The top of a lift cart's deck is welded from three steel plates in a row. This is the outer one, used at both ends.

- The middle plate is 20 thick and 2,235 wide, with square edges; it ends 730 from the deck's middle. The deck ends 1,676.5 from the middle.
- The top face must be flush and plain across the seam, since slings and timbers are dragged over it.
- The seam must carry the plate's bending. The underside is free while it is welded; beams cross it later.
- Skirts are welded under the three outer edges, flush with them.
- Load: up to 8 t spread over half the deck. The widest free span between the beams below is 420.

Quantity: 24 a year.

The spread load is light for this plate: 78.5 kN over 1.68 x 2.24 m is 21 kPa, about 7 MPa over a 420 span at 20 thick. What sets the thickness is the flush seam with the 20 mm middle plate, so it is S355 of the same gauge, 946.5 x 2,235.

The seam is the only edge that needs thought. A 16 mm bevel at 45°, cut from below, lets the weld go nearly through and leaves a 4 mm nose at the top. The groove is filled from the free underside before the beams go on, and the top shows only a narrow line to dress. Bevelling this plate alone keeps the middle one square.

Everything else is a plain laser-cut rectangle without holes. The same piece, turned round, serves the other end.

CAD program (FreeCAD, mm):

```python
"""Deck end. The seam is at -x."""

import FreeCAD as App
import Part
from FreeCAD import Vector

DECK_L = 3353
DECK_W = 2235
DECK_T = 20
DECK_MID = 1460  # the top is welded from three plates and each long skirt from two
DECK_BEVEL = 16  # weld groove under the top's two seams

DECK_END = (DECK_L - DECK_MID) / 2

plate = Part.makeBox(DECK_END, DECK_W, DECK_T, Vector(-DECK_END / 2, -DECK_W / 2, 0))
seam = Vector(-DECK_END / 2, 0, 0)
plate = plate.makeChamfer(DECK_BEVEL, [e for e in plate.Edges if e.CenterOfMass.distanceToPoint(seam) < 0.01])

result = plate
Part.show(result)
```
